A plastic tank of solution stands on two steel cross rails in a mobile robot. Upright stops before and behind it keep it from sliding when the robot is jolted. Design the stop; one robot has four, so 400 are made a year.

1. Datum: the tank's middle, x outward along the robot, y up from the rails' top, in mm.
2. Each rail is a 20 × 20 steel tube. Its outer face is at x = 75, from y = −20 to 0.
3. The tank's end is at x = 90. It reaches from y = 2 to 232, and all its edges are rounded to a radius of 15. It weighs 11 kg full. It is lowered in from above, by hand, and should find its own way.
4. Two stops share a jolt of 5 g: 275 N each, outward.
5. The cabinet's wall is at x = 123.8.
6. Solution may drip on it.

The stop has to reach past the middle of the tank's weight, about 117 mm up, or the tank could tip over it. It is 150 mm high. A flat profile in 4 mm S235 is enough. It is laser cut, tumbled, welded edge-on to the rail and powder coated with the frame.

The inner edge stands at x = 91.5, so the tank has 1.5 mm of play. Over the top 15 mm it leans back by 5 mm, to guide the tank down. The corners there are rounded, so they don't cut the plastic.

At worst the tank bears 135 mm up. The foot on the rail is 20 mm high, and its section modulus is 4 × 20²/6 = 267 mm³. The stress is 275 × 145/267 = 149 MPa, under the 235 MPa yield. The upright is 24 mm wide and tapers to 10 mm, since the moment falls toward the tip.

The model, in build123d:

```python
"""Tank horn. Welded to a cross rail's outside; x runs out from the tank's middle, and y up from the rail's top."""

from build123d import *

TANK_Y = -130  # middle of the tank and of its frame
TUBE = 20
POST_Y = (TANK_Y - 65, TANK_Y + 65)
TANK_L = 180
HORN_T = 4
HORN_W = 24
HORN_TIP = 10
HORN_H = 150
HORN_PLAY, HORN_LEAD_IN = 1.5, (5, 15)  # to each end of the tank

root, face, (ramp, rise) = POST_Y[1] - TANK_Y + TUBE / 2, TANK_L / 2 + HORN_PLAY, HORN_LEAD_IN
with BuildPart() as horn:
    with BuildSketch() as outline:
        Polygon((root, -TUBE), (face + HORN_W, -TUBE), (face + HORN_W, HORN_H / 3), (face + ramp + HORN_TIP, HORN_H), (face + ramp, HORN_H), (face, HORN_H - rise), (face, 0), (root, 0), align=None)
        fillet([outline.vertices().sort_by_distance(p)[0] for p in ((face, 0), (face + HORN_W, -TUBE), (face, HORN_H - rise))], 8)
        fillet(outline.vertices().group_by(Axis.Y)[-1], 3)
    extrude(amount=HORN_T)

result = horn.part
```
